- This panel fills the opening in the right rear skirt of a round robot vacuum.
- Datum: the robot's vertical axis and the floor; y runs rearward.
- Skirt: a cone of 174.6 mm radius at 17 mm height, leaning in 5.5 degrees. The opening runs from 17 to 63 mm height, and from a front edge that slants 13 degrees (y 12 at the bottom) back to 78.6 mm from the centreline.
- Fan outlet: 17 × 13.5 mm, blowing at the panel near y 50, 29.5 to 43 mm high.
- Charging pad: 20 mm wide, facing 35 degrees off straight astern at 173 mm radius, up to 32 mm high. It must stay bare.
- Infrared receiver: looks straight astern at 39 mm height, 103.5 mm from the centreline.
- Fixing: cemented into the opening by its top and front edges, with 0.05 mm of room at each.
- Load: a hand's grip and light knocks.
- Needed: 50,000 a year.

Three things must get through this panel: air, a charging contact and infrared light. It is dark ABS, 2.2 mm thick, and follows the skirt's cone so that it lies flush. It is moulded with its draw sideways, so every opening runs in that direction and needs no slide.

Eight slots of 26 × 1.8 mm let the fan's air out. Their draft of 1 degree narrows them to about 1.52 mm in height at the outer face, where together they open about 313 mm², more than the outlet's 230 mm². Their cut starts 159 mm from the centreline, because the panel's inner face comes in to 159.5 mm at the top slot's rear end. A cut from 160 mm would leave a film up to 0.5 mm thick over the last 1.3 mm of that slot.

A notch, open at the bottom and reaching 33 mm above the floor, frees the charging pad. Its rear side stands square to the panel.

The receiver looks through a window from y 133 to 145, 7 mm high and centred on its lens. The panel curves away there, so an opening cut from the side also clears the view astern.

The part in CadQuery (millimetres):

```python
"""Right grille."""

from math import cos, radians, sin, tan
import cadquery as cq

SKIN_WALL = 2.2
DRAFT, RIB_DRAFT = 1.0, 0.6
SKIN_R, SKIN_Z, SKIN_LEAN = 174.6, 17, 5.5
SPLIT_Y = 3
SPLIT_LEAN = 13
BAND_TOP = 63
BAND_BEVEL = 0.4
GRILLE_INSET = 9
SLOT_Y, SLOT_Z, SLOT_PITCH, SLOT_H, SLOTS = (29, 55), 25, 4, 1.8, 8
EYE_SEAT_Z = 34
EYE_LENS = 5
RECEIVER_SLOT_Y = (133, 145)
RECEIVER_SLOT_H = 7
PAD_ANGLE = 35
PAD_R = 173
PAD_W = 20
PAD_TOP = 32
PAD_NOTCH_ANGLE = 4.5  # from the pad's middle to the rear side of its notch, which stands square to the grille
BIN_X = 78


def slope(angle):
    return tan(radians(angle))


def skin(z):
    return SKIN_R - (z - SKIN_Z) * slope(SKIN_LEAN)


def seam(z):
    return SPLIT_Y + (z - SKIN_Z) * slope(SPLIT_LEAN)


def ahead(offset):
    """All that lies ahead of the bumper's seam, moved back by the offset."""
    return (
        cq.Workplane("YZ")
        .polyline([(-200, 0), (seam(0) + offset, 0), (seam(80) + offset, 80), (-200, 80)])
        .close()
        .extrude(200, both=True)
    )


def band(z0, z1, bevel, inside=SKIN_WALL, outside=0):
    """A belt of the robot's side wall; a bevel widens it outward."""
    low, high = z0 + bevel, z1 - bevel
    return (
        cq.Workplane("YZ")
        .polyline([(skin(low) - inside, low), (skin(z0) + outside, z0), (skin(z1) + outside, z1), (skin(high) - inside, high)])
        .close()
        .revolve(360, (0, 0, 0), (0, 1, 0))
    )


def grille_field(gap=0):
    """The room that the right grille takes in the shell's skirt."""
    beside_bin = cq.Workplane("XY").box(200 - BIN_X - 0.6, 250, 80, centered=False).translate((-200, -50, 0))
    return band(SKIN_Z - 1, BAND_TOP - gap, -BAND_BEVEL, 3, 1).cut(ahead(GRILLE_INSET + gap)).intersect(beside_bin)


pad_y = PAD_R * sin(radians(90 - PAD_ANGLE))
pad_half = PAD_W / 2 * sin(radians(PAD_ANGLE)) + 2.2
eye_z = EYE_SEAT_Z + EYE_LENS

panel = band(SKIN_Z, BAND_TOP + 1, 0).intersect(grille_field(0.05))

# from within the inner face, which comes in to 159.5
slots = (
    cq.Workplane("ZY", origin=(-159, 0, 0))
    .pushPoints([(SLOT_Z + k * SLOT_PITCH + SLOT_H / 2, sum(SLOT_Y) / 2) for k in range(SLOTS)])
    .rect(SLOT_H, SLOT_Y[1] - SLOT_Y[0])
    .extrude(17, taper=DRAFT)
)
panel = panel.cut(slots)

# for the charging pad
notch_angle = radians(90 - PAD_ANGLE + PAD_NOTCH_ANGLE)
notch_side = (
    cq.Workplane("XY")
    .polyline([(0, 0), (-200, 0), (-250 * cos(notch_angle), 250 * sin(notch_angle))])
    .close()
    .extrude(80)
)
notch = (
    cq.Workplane("YZ", origin=(-120, 0, 0))
    .moveTo((pad_y - pad_half + SKIN_R) / 2, (PAD_TOP + 1) / 2)
    .rect(SKIN_R - pad_y + pad_half, PAD_TOP + 1)
    .extrude(40, taper=DRAFT)
    .intersect(notch_side)
)
panel = panel.cut(notch)

# the docking receiver looks out through it
receiver_slot = (
    cq.Workplane("YZ", origin=(-115, sum(RECEIVER_SLOT_Y) / 2, eye_z))
    .placeSketch(cq.Sketch().rect(RECEIVER_SLOT_Y[1] - RECEIVER_SLOT_Y[0], RECEIVER_SLOT_H).vertices().fillet(2))
    .extrude(35, taper=RIB_DRAFT)
)
panel = panel.cut(receiver_slot)

result = panel
```
